An obstacle camera looks forward from beside a tall rectangular post on a driverless truck. It needs a mount on that post.

Take the post's front face and its inner side as datums:
- The post is mild steel tube, 80 mm wide across the front, with a 3 mm wall.
- The camera weighs 0.3 kg. Its flat back is 60 mm wide, and its middle is 48 mm inward of the post's side, 1,593 mm above the floor.
- Two M4 threads in that back, 10 mm deep, lie level at 34 and 62 mm from the post's side. The camera's body hides them from the front.
- A passing person may knock the camera with 100 N.

The camera must keep its aim after such a knock. Indoors. 100 a year.

The camera's threads can only be reached from behind, so the mount must stand clear of the post there. A flat tab does this: it lies 30 mm over the post's front face, where it is welded, and reaches 74 mm past its side. Both 4.5 mm holes are then in the open, the nearer one 34 mm from the tube, with room for a key.

The tab is S235, 104 × 48 × 4 mm. A knock of 100 N at the camera's middle bends it with 4.8 N m, or 38 MPa, far below yield, so it springs back and the aim stays.

It is laser-cut with 4 mm corners and tumbled, since it stands at face height. Welding to the front face keeps screws out of the post's 3 mm wall.

The part in OpenSCAD (millimetres):

```openscad
/* Post camera tab. x is 0 on the post's front face, and the camera looks toward -x. The post's inner side is at y = 320, and inward is -y. z is the height above the floor. */

$fn = 96;

CLEAR_4 = 4.5;
POST_CAMERA = [272, 1593];
POST_CAMERA_SCREWS = [for (y = [258, 286]) [y, 1593]];

thickness = 4;
y_start = 246;
y_end = 350;
height = 48;
corner_radius = 4;

// A rectangle with rounded corners, from its low corner.
module oblong(size, radius) {
    translate([radius, radius])
        offset(r = radius)
            square([size[0] - 2 * radius, size[1] - 2 * radius]);
}

// The profile's x and y become y and z.
translate([-thickness, 0, 0])
    rotate([90, 0, 90])
        linear_extrude(height = thickness)
            difference() {
                translate([y_start, POST_CAMERA[1] - height / 2])
                    oblong([y_end - y_start, height], corner_radius);
                for (p = POST_CAMERA_SCREWS)
                    translate(p)
                        circle(d = CLEAR_4);
            }
```
